Design the rod of a hydraulic counterbalance that always pulls. All distances run from the axis of the eye at its outer end.

- The eye's end face is at 94 mm, with an M24 × 2 thread 34 mm deep.
- The piston seats at 550 mm, with an M24 × 2 thread beyond. Toward the eye, its smooth 32.1 mm bore covers the last 14 mm of the rod, and flares to 35 mm over the next 4 mm. Oil must not leak through that thread.
- The gland has a guide ring, lip seal and wiper for a 32 mm rod. Its outer face comes no nearer than 170 mm.
- A bellows' cuff, 14 mm long, grips a 29 mm diameter right beside the eye.

The oil acts on 2,313 mm², normally at up to 200 bar, and at 250 bar when the bursting disc opens. The stroke is 260 mm, repeated in every pallet cycle, in a dusty hall. The rod must be held by a spanner while the eye is tightened. Yearly need: 1,200.

At 250 bar the rod pulls 25 × 2,313 = 58 kN. It is never pushed, so buckling plays no part. The weakest sections are the thread reliefs, 20.8 mm across: 58 kN over 340 mm² is 170 MPa.

The rod is turned from hardened, ground bar and hard chromed, for seal life. Between its shoulders it measures 550 − 94 = 456 mm. Each end adds 30 mm: a 5 mm relief, then 25 mm of M24 × 2.

Both ends of the 32 mm surface run out in cones of about 20°, 4 mm long. The one toward the eye keeps the gland's seal from being cut when it goes on. Near the piston a groove takes a 3 mm O-ring, which seals against the piston's smooth bore and keeps oil from the thread.

Beside the eye the rod is reduced to 29 mm over 38 mm. The bellows' cuff grips there, and two spanner flats, 24 mm across, lie on the same waist. The seal's lip passes them clear during assembly, and the gland never reaches them in service.

The model, in build123d:

```python
"""Piston rod. z = 0 is the shoulder at the piston, 550 mm from the eye's axis; z runs toward the eye."""

from typing import NamedTuple
from build123d import *

def near(y, x=0, z=0):
    return Plane((x, y, z), x_dir=(1, 0, 0), z_dir=(0, -1, 0))


def far(y, x=0, z=0):
    return Plane((x, y, z), x_dir=(1, 0, 0), z_dir=(0, 1, 0))


def side_of(plane):
    """The plane through another's x and its normal."""
    return Plane(plane.origin, x_dir=plane.x_dir, z_dir=-plane.y_dir)


def grid(length, width):
    return tuple((x * length / 2, y * width / 2) for x, y in ((1, 1), (-1, 1), (-1, -1), (1, -1)))


STOCK = 3  # only sets a pad's default depth
LEAD = 0.8  # lead-in of seats and spigots
MOUTH = 0.3  # countersink of tapped and reamed holes
POINT = 0.3  # height of a drill's point, in diameters
CORNER = 8  # inside corners of milled pads


class Pad(NamedTuple):
    """An oblong face, machined down to its plane."""
    plane: Plane
    length: float
    width: float
    depth: float = STOCK + 1


ROD_R = 16
ROD_THREAD = 24
ROD_END = 30
ROD_NECK = 94
PISTON_FRONT = 550
SEAL_LEAD, SEAL_RAMP = 1.5, 4
WAIST_R, WAIST = ROD_R - SEAL_LEAD, 38


def outline(corners):
    """A polygon; a third number rounds that corner."""
    points = [c[:2] for c in corners]
    if sum(a[0] * b[1] - b[0] * a[1] for a, b in zip(points, points[1:] + points[:1])) < 0:
        points.reverse()
    with BuildSketch() as s:
        Polygon(*points, align=None)
        for x, y, radius in (c for c in corners if len(c) == 3):
            fillet(s.vertices().sort_by_distance((x, y, 0))[0], radius)
    return s.sketch


def oblong(length, width, corner=0):
    return outline([(*p, corner) if corner else p for p in grid(length, width)])


def raised(sketch, plane, low, high, mode=Mode.ADD):
    """Extrudes a sketch from low to high above a plane."""
    extrude(plane.offset(low) * sketch, high - low, dir=plane.z_dir, mode=mode)


def turned(profile, plane=Plane.XY, mode=Mode.ADD):
    """Revolves (radius, height) corners about a plane's normal."""
    revolve(side_of(plane) * outline(profile), Axis(plane.origin, plane.z_dir), mode=mode)


def band(inner, outer, low, high):
    return [(inner, low), (outer, low), (outer, high), (inner, high)]


def boss(radius, plane, low, high, mode=Mode.ADD):
    turned(band(0, radius, low, high), plane, mode)


def drill(*patterns):
    tools = []
    for h in patterns:
        r, core = h.d / 2, h.core / 2
        lead = MOUTH if h.pitch or h.reamed else 0
        wall = [(r + lead, 0), (r, -lead), (r, -h.depth), (core, -h.depth)] if lead else [(r, 0)]
        mouth = [(0, h.spot[1]), (h.spot[0] / 2, h.spot[1]), (h.spot[0] / 2, 0)] if h.spot else [(0, 0)]
        with BuildPart() as tool:
            turned([*mouth, *wall, (core, -h.drilled), (0, -h.drilled - POINT * h.core)])
        tools += [p.location * tool.part for p in h.places()]
    add(tools, mode=Mode.SUBTRACT, clean=False)


def machine(faces):
    cuts = []
    for f in faces.values():
        with BuildPart() as cut:
            if isinstance(f, Pad):
                raised(oblong(f.length, f.width, CORNER), f.plane, 0, f.depth)
            else:
                mouth = [(f.outer, f.depth - f.lead), (f.outer + f.lead, f.depth)] if f.lead else [(f.outer, f.depth)]
                turned([(f.inner, 0), (f.outer, 0), *mouth, (f.inner, f.depth)], f.plane)
        cuts.append(cut.part)
    add(cuts, mode=Mode.SUBTRACT)


def stepped(*steps, inside=False):
    """A wall of (radius, from, to) steps, with a lead-in at both ends."""
    lead = LEAD if inside else -LEAD
    corners = [(r, z) for r, *ends in steps for z in ends]
    (r0, z0), (r1, z1) = corners[0], corners[-1]
    return [(r0 + lead, z0), (r0, z0 + LEAD), *corners[1:-1], (r1, z1 - LEAD), (r1 + lead, z1)]


class Round(NamedTuple):
    outside: list
    inside: list = ()

    @property
    def profile(self):
        return [*self.outside, *reversed(self.inside or [(0, self.outside[0][1]), (0, self.outside[-1][1])])]


ROD_BODY = PISTON_FRONT - ROD_NECK
ROD = Round(stepped((ROD_THREAD / 2, -ROD_END, 0), (WAIST_R, 0), (ROD_R, SEAL_RAMP, ROD_BODY - WAIST - SEAL_RAMP), (WAIST_R, ROD_BODY - WAIST, ROD_BODY),
                    (ROD_THREAD / 2, ROD_BODY, ROD_BODY + ROD_END)))
ROD_RELIEFS = ((10.4, -5, 0), (10.4, ROD_BODY, ROD_BODY + 5))
ROD_GROOVE = (ROD_R - 2.3, 7, 11.15)  # its O-ring seals the thread, in the piston's skirt
ROD_FLATS = {name: Pad(side(y, 0, ROD_BODY - WAIST + 11), 40, 18, 3) for name, side, y in (("first flat", near, -12), ("second flat", far, 12))}  # 24 across


def round_piece(blank, grooves=(), holes=(), inner_grooves=()):
    with BuildPart() as p:
        turned(blank.profile)
        for radius, low, high in grooves:
            turned(band(radius, radius + 5.5, low, high), mode=Mode.SUBTRACT)
        for radius, low, high in inner_grooves:
            boss(radius, Plane.XY, low, high, Mode.SUBTRACT)
        if holes:
            drill(*holes)
    return p.part


with BuildPart() as p:
    add(round_piece(ROD, [*ROD_RELIEFS, ROD_GROOVE]))
    machine(ROD_FLATS)

result = p.part
```
